Design the base of a small motorised slide, 1,500 a year, for dry classrooms. Heights count from its underside: a guide rail 9 mm wide and 232 mm long sits at 5 mm, held by twelve M3 screws at 20 mm pitch. The guide's block, 20 mm wide, passes 7 mm up, and a carriage 30 mm wide passes at 14 mm. The host's four M2.5 screws enter from above on 175 x 17 mm. Two end plates stand with their inner faces 235 mm apart. Each has a rebate 0.5 mm deep and 5.3 mm high for the base's end, a 2.5 mm dowel standing 2.5 mm inward of its inner face at 3 mm height, and an M2.5 screw 10 mm to either side of the dowel, reaching 5.2 mm inward. The plates must go back in line with the rail without gauges, and take 130 N lengthwise, up to 28 mm above the underside. The carriage carries 5 kg.

The section is constant over 236 mm and 1,500 are needed, so I extrude a channel in 6063-T6, saw it, and mill only what must be accurate. It is 30 mm wide and 13 mm high, 1 mm below the carriage. The 5.5 mm floor takes the rail's threads and, at its ends, the plates' M2.5 threads, 7 mm deep.

The rail sits in a groove 9.1 mm wide and is pushed against one flank. The ledges at 5.3 mm and the 2.52 mm keyways are milled in the same set-up as this groove, so the plates line up with the rail each time they go back.

The floor runs 0.5 mm into each plate's rebate. The walls stop 0.2 mm short of the plate, because a proud wall would tip it. The host's screw heads sink into 6 mm counterbores, 3 mm deep, beside the rail and below the passing block. Black anodising finishes it.

The model, in FreeCAD:

```python
"""Base."""

import FreeCAD as App
import Part
from FreeCAD import Vector

WIDTH = 30
AXIS_H = 20  # above the underside; the plate screws' places count from this height
LEAD_IN = 0.3  # chamfer at the keyways' mouths
TAP_DRILL = {2.5: 2.05, 3: 2.5}
TAP_RUN_OUT = 1  # drilled beyond a blind thread
BASE_L, BASE_H = 235, 13  # length between the plates
WALL_T, FLOOR_T, SECTION_R = 2, 5.5, 0.4
TONGUE, LEDGE_H = 0.5, 5.3  # the floor runs this far into each plate, which rests on its top and bears on its end
WALL_RELIEF = 0.2  # the walls end so far short of each plate, so that the floor's end alone sets it upright
KEYWAY_L, KEYWAY_FLOOR = 4.5, 1.5  # a plate's dowel centres it here; keyway and ledge are milled with the rail's seat
SEAT_H, SEAT_PLAY = 5, 0.1  # the rail is pushed against one flank of this groove
MOUNT_PITCH_X, MOUNT_PITCH_Y, MOUNT_D = 175, 17, 3
MOUNT_BORE_D, MOUNT_BORE_DEPTH = 6, 3
PLATE_SCREW = 2.5
PLATE_SCREW_PITCH = 20
PLATE_SCREW_H = 3
PLATE_THREAD_DEPTH = 7
DOWEL_D = 2.5
RAIL_W = 9
RAIL_HOLES, RAIL_PITCH = 12, 20
RAIL_SCREW = 3
SLIP = 0.02  # play of the dowels in their keyways
PLATE_X = BASE_L / 2  # inner faces
KEYWAY_W = DOWEL_D + SLIP
DOWN = Vector(0, 0, -1)


def grid(pitch_x, pitch_y):
    """Four places on a rectangle about the origin."""
    return [(sx * pitch_x / 2, sy * pitch_y / 2) for sx, sy in ((-1, -1), (1, -1), (1, 1), (-1, 1))]


RAIL_HOLE_PLACES = [((k - (RAIL_HOLES - 1) / 2) * RAIL_PITCH, 0) for k in range(RAIL_HOLES)]
MOUNT_PLACES = grid(MOUNT_PITCH_X, MOUNT_PITCH_Y)
PLATE_SCREW_PLACES = [(side * PLATE_SCREW_PITCH / 2, PLATE_SCREW_H - AXIS_H) for side in (-1, 1)]
END_X = PLATE_X + TONGUE


def base_section():
    """The extruded channel."""
    outer = Part.makeBox(2 * END_X, WIDTH, BASE_H, Vector(-END_X, -WIDTH / 2, 0))
    inner_w = WIDTH - 2 * WALL_T
    inner = Part.makeBox(2 * END_X + 2, inner_w, BASE_H, Vector(-END_X - 1, -inner_w / 2, FLOOR_T))
    channel = outer.cut(inner)
    return channel.makeFillet(SECTION_R, [e for e in channel.Edges if e.Length > BASE_L])


def keyway():
    """The keyway at the +X end, with a lead-in."""
    r = KEYWAY_W / 2
    z = KEYWAY_FLOOR
    arc_x = END_X - KEYWAY_L + r
    start, end = Vector(arc_x, -r, z), Vector(arc_x, r, z)
    outline = Part.makePolygon([
        start,
        Vector(END_X - LEAD_IN, -r, z),
        Vector(END_X, -r - LEAD_IN, z),
        Vector(END_X, r + LEAD_IN, z),
        Vector(END_X - LEAD_IN, r, z),
        end,
    ])
    arc = Part.Arc(end, Vector(END_X - KEYWAY_L, 0, z), start).toShape()
    return Part.Face(Part.Wire(outline.Edges + [arc])).extrude(Vector(0, 0, SEAT_H))


base = base_section()

for way in (-1, 1):
    relief = TONGUE + WALL_RELIEF
    base = base.cut(Part.makeBox(2 * relief, WIDTH, BASE_H, Vector(way * END_X - relief, -WIDTH / 2, LEDGE_H)))

seat_w = RAIL_W + SEAT_PLAY
base = base.cut(Part.makeBox(2 * END_X, seat_w, BASE_H, Vector(-END_X, -seat_w / 2, SEAT_H)))

# keyways for the dowels, with a lead-in
base = base.cut(keyway())
base = base.cut(keyway().mirror(Vector(0, 0, 0), Vector(1, 0, 0)))

for x, y in RAIL_HOLE_PLACES:
    base = base.cut(Part.makeCylinder(RAIL_SCREW / 2, BASE_H, Vector(x, y, FLOOR_T), DOWN))

for x, y in MOUNT_PLACES:
    place = Vector(x, y, FLOOR_T)
    base = base.cut(Part.makeCylinder(MOUNT_BORE_D / 2, MOUNT_BORE_DEPTH, place, DOWN))
    base = base.cut(Part.makeCylinder(MOUNT_D / 2, BASE_H, place, DOWN))

for way in (-1, 1):
    for y, z in PLATE_SCREW_PLACES:
        place = Vector(way * END_X, y, AXIS_H + z)
        inward = Vector(-way, 0, 0)
        base = base.cut(Part.makeCylinder(PLATE_SCREW / 2, PLATE_THREAD_DEPTH, place, inward))
        base = base.cut(Part.makeCylinder(TAP_DRILL[PLATE_SCREW] / 2, PLATE_THREAD_DEPTH + TAP_RUN_OUT, place, inward))

result = base.removeSplitter()
Part.show(result)
```
